A crane lifts our 240 kg vacuum pump by two eye bolts that stand up through its top cover. Each eye needs a support that carries its pull into the cabinet's frame.

- Frame: two upright steel webs, 375 mm apart inside, run along the machine.
- Eye bolt: M12, with 18 mm of thread and a collar of 28 mm. Its axis is 104 mm from the middle between the webs. One eye sits left of the middle and the other right, at different places along the machine.
- The collar's seat is 10.5 mm below the underside of the top cover.
- Load: 1,200 N straight up on each eye.
- Both eyes should use the same part. We build 1,000 machines a year, with two supports in each.

Each eye hangs between two webs, so its support is a beam loaded off its middle. I use S235 flat bar, 30 mm wide and 20 mm high, sawn to 375 mm and welded between the webs.

The bending moment is greatest at the eye: 1,200 N x 83.5 x 291.5 / 375 = 78 N·m. The M12 hole leaves 18 mm of the width there, which gives 18 x 20² / 6 = 1,200 mm³ and 65 MPa. At this thickness S235 yields at 225 MPa.

The height also suits the eye bolt. All 18 mm of its thread are held in the bar, and its collar seats on the flat top. No nut is needed underneath.

The thread goes right through, 104 mm from the middle. Turned end for end, the same bar puts its eye on the other side.

The model, in FreeCAD:

```python
"""Lifting bar."""

import FreeCAD as App
import Part
from FreeCAD import Vector

HALF_WIDTH = 195
SKIN_T = 1.5
FRAME_T = 2
POST_T = 4
POST_X = HALF_WIDTH - SKIN_T
DECK_X = POST_X - POST_T
WEB_X = DECK_X - FRAME_T
EYE_X = 104
LIFT_BAR_W, LIFT_BAR_H = 30, 20

bar = Part.makeBox(2 * WEB_X, LIFT_BAR_W, LIFT_BAR_H, Vector(-WEB_X, -LIFT_BAR_W / 2, -LIFT_BAR_H))
eye = Part.makeCylinder(12 / 2, LIFT_BAR_H, Vector(EYE_X, 0, -LIFT_BAR_H))

result = bar.cut(eye)
Part.show(result)
```
